Each side of our rover's body has a pivot block gripped between two lengthwise rails, one below it and one above. Please design one rail that serves in all four places; we need 12 a year.

It fits between two corner posts whose inner faces are 350 mm apart, and joins each by an M5 screw on the rail's centre line. Rails are 20 x 20 mm to match the posts. From the rail's middle, the block's face is 70 mm long and 10 mm wide, centred across the rail, with M4 threads 9 mm deep at 26 mm to each side. On the rail's opposite face lies a flat sheet, screwed on at M4 points that may move, so nothing may stand proud there. The block passes on 15 N m about the pivot axis; the two rails' block faces are 80 mm apart.

The sheet's fixing points may move, which asks for a slotted bar: 20 × 20 mm 6063 profile, sawn to 350 mm. Its core hole is tapped M5, 12 mm deep, at both ends for the post joints.

The only milling is for the block's two M4 cap screws, at ±26 mm. They enter from the sheet's side, so their heads must vanish. An 8 mm counterbore, 6.5 mm deep, goes 0.4 mm past the floor of the slot, so the 7 mm head sits on the core and not on the slot's thin lips. The 4 mm head ends 2.5 mm below the face.

The 15 N m pushes each rail along with 15 / 0.08 = 188 N. Two M4 screws at 2 kN each hold about 800 N by friction at 0.2. The part is symmetrical about its middle, so it fits above or below the block.

The part in CadQuery (millimetres):

```python
"""Pivot rail."""

import cadquery as cq

BLOCK_SCREW_X = 26
PROFILE, PROFILE_R, CORE_D = 20, 1.5, 4.2
SLOT_W, SLOT_LIP, SLOT_ROOM, SLOT_KNEE, SLOT_H, SLOT_FLOOR = 6.2, 1.6, 12, 3.1, 6.1, 6
FRAME_L = 390
RAIL_L = FRAME_L - 2 * PROFILE
END_TAP = 12
RAIL_SINK_D = 8
RAIL_SINK_H = 6.5
CLEAR = {2.5: 2.9, 3: 3.4, 4: 4.5, 5: 5.5}  # clearance holes


def profile_bar(length):
    """20 x 20 extrusion with four 6 mm T-slots and a core hole for M5."""
    face = PROFILE / 2
    half = [(SLOT_W / 2, face), (SLOT_W / 2, face - SLOT_LIP), (SLOT_ROOM / 2, face - SLOT_LIP), (SLOT_ROOM / 2, face - SLOT_KNEE), (SLOT_FLOOR / 2, face - SLOT_H)]
    slot = (
        cq.Workplane("XY")
        .polyline(half[::-1] + [(-x, y) for x, y in half])
        .close()
        .extrude(length / 2, both=True)
    )
    body = (
        cq.Workplane("XY")
        .box(PROFILE, PROFILE, length)
        .edges("|Z")
        .fillet(PROFILE_R)
        .faces(">Z")
        .workplane()
        .hole(CORE_D)
    )
    for angle in (0, 90, 180, 270):
        body = body.cut(slot.rotate((0, 0, 0), (0, 0, 1), angle))
    return body


length = RAIL_L
sunk_holes = (-BLOCK_SCREW_X, BLOCK_SCREW_X)

bar = profile_bar(length)
for end in (-length / 2, length / 2):
    bar = bar.cut(
        cq.Workplane("XY", origin=(0, 0, end)).circle(5 / 2).extrude(END_TAP, both=True)
    )

result = (
    bar.copyWorkplane(cq.Workplane("ZX", origin=(0, PROFILE / 2, 0)))
    .pushPoints([(z, 0) for z in sunk_holes])
    .cboreHole(CLEAR[4], RAIL_SINK_D, RAIL_SINK_H, PROFILE)
)
```
